This is the moving plate of a delta robot: it joins three pairs of links to a suction cup. From its centre, the pairs' middles lie at 46.2 mm, 120° apart, each pair's axis at right angles to that radius. Every link ends in a spacer with an M5 stud and a 6.47 mm spigot, 2 mm long; a pair's two spacers face each other and seat 30 mm apart. The cup's flange comes from below with a 15.95 mm spigot and three M4 threads on a 27 mm circle. Each link pulls with up to 57 N, 17 mm outside its seat, and the cup carries 36 N. One a year, kept light.

The plate has to hold six studs in one plane, each pair in line, or the platform will tilt as it moves. I start from 8 mm 6061-T6, cut oversize and milled to its outline, because the lobes' sides are the spacers' seats.

Three lobes 30 mm wide reach 9 mm past the stud axes. Each is drilled and tapped M5 right across, so both spacers of a pair share one axis. A 6.5 mm counterbore, 2.5 mm deep, takes each spigot, so that the thread need not locate the spacer. The moment there is 57 x 17 = 1 N m.

Those counterbores leave only 0.75 mm of metal above and below. That is the cost of a thin, light plate, and the drilling must be centred well.

A 16 mm bore centres the cup's flange, and three 4.5 mm holes take its screws. The lobes' roots have 8 mm fillets.

CAD program (FreeCAD, mm):

```python
"""Platform."""

import math
import FreeCAD as App
import Part
from FreeCAD import Vector

M4_CLEAR = 4.5
LEAD_IN = 0.5
PLATFORM_SIDE = 80
WRIST_R = PLATFORM_SIDE / math.sqrt(3)  # the rod pairs meet the platform at its triangle's corners
AZIMUTHS = (180, 300, 60)
PLATFORM_T, PLATFORM_HUB_D, LOBE_W, LOBE_END, LOBE_R, PLATFORM_BORE = 8, 48, 30, 9, 4, 16
WRIST_BORE = 6.5
WRIST_BORE_DEEP = 2.5
CUP_PCD = 27


def outline(corners):
    """A face through corners (x, y, radius)."""
    points = [Vector(x, y, 0) for x, y, radius in corners]
    arcs = []
    for i, (x, y, radius) in enumerate(corners):
        corner = points[i]
        back = (points[i - 1] - corner).normalize()
        ahead = (points[(i + 1) % len(points)] - corner).normalize()
        half = back.getAngle(ahead) / 2
        reach = radius / math.tan(half)
        middle = (back + ahead).normalize() * (radius / math.sin(half) - radius)
        arcs.append((corner + back * reach, corner + middle, corner + ahead * reach))
    edges = []
    for i, (start, middle, end) in enumerate(arcs):
        edges.append(Part.LineSegment(arcs[i - 1][2], start).toShape())
        edges.append(Part.Arc(start, middle, end).toShape())
    return Part.Face(Part.Wire(edges))


def turned(x, y, angle):
    c, s = math.cos(math.radians(angle)), math.sin(math.radians(angle))
    return x * c - y * s, x * s + y * c


def circle_of(d, count, start=0):
    return [turned(d / 2, 0, start + 360 * k / count) for k in range(count)]


def make_flat(corners, thickness, holes):
    """A plate on z = 0 with through holes, given as {diameter: places}."""
    plate = outline(corners).extrude(Vector(0, 0, thickness))
    for d, places in holes.items():
        for x, y in places:
            plate = plate.cut(Part.makeCylinder(d / 2, thickness + 2, Vector(x, y, -1)))
    return plate


LOBE_ROOT = math.sqrt(PLATFORM_HUB_D ** 2 - LOBE_W ** 2) / 2
PLATFORM_OUTLINE = [(*turned(x, y, a), LOBE_R if x > LOBE_ROOT else 2 * LOBE_R) for a in AZIMUTHS for x, y in (
    (LOBE_ROOT, -LOBE_W / 2), (WRIST_R + LOBE_END, -LOBE_W / 2), (WRIST_R + LOBE_END, LOBE_W / 2), (LOBE_ROOT, LOBE_W / 2))]
CUP_HOLES = circle_of(CUP_PCD, 3, AZIMUTHS[0])

platform = make_flat(PLATFORM_OUTLINE, PLATFORM_T, {M4_CLEAR: CUP_HOLES})
platform = platform.cut(Part.makeCylinder(PLATFORM_BORE / 2, PLATFORM_T + 2, Vector(0, 0, -1)))
platform = platform.cut(Part.makeCone(PLATFORM_BORE / 2 + LEAD_IN, PLATFORM_BORE / 2, LEAD_IN))

cutters = [Part.makeCylinder(5 / 2, LOBE_W, Vector(WRIST_R, -LOBE_W / 2, PLATFORM_T / 2), Vector(0, 1, 0))]
for s in (-1, 1):  # seats for the spacers' spigots
    inward = Vector(0, -s, 0)
    seat = Vector(WRIST_R, s * LOBE_W / 2, PLATFORM_T / 2)
    cutters.append(Part.makeCylinder(WRIST_BORE / 2, WRIST_BORE_DEEP, seat, inward))
    cutters.append(Part.makeCone(WRIST_BORE / 2, 0, 0.3 * WRIST_BORE, seat + inward * WRIST_BORE_DEEP, inward))

for azimuth in AZIMUTHS:
    for cutter in cutters:
        platform = platform.cut(cutter.rotated(Vector(0, 0, 0), Vector(0, 0, 1), azimuth))

result = platform.removeSplitter()
Part.show(result)
```
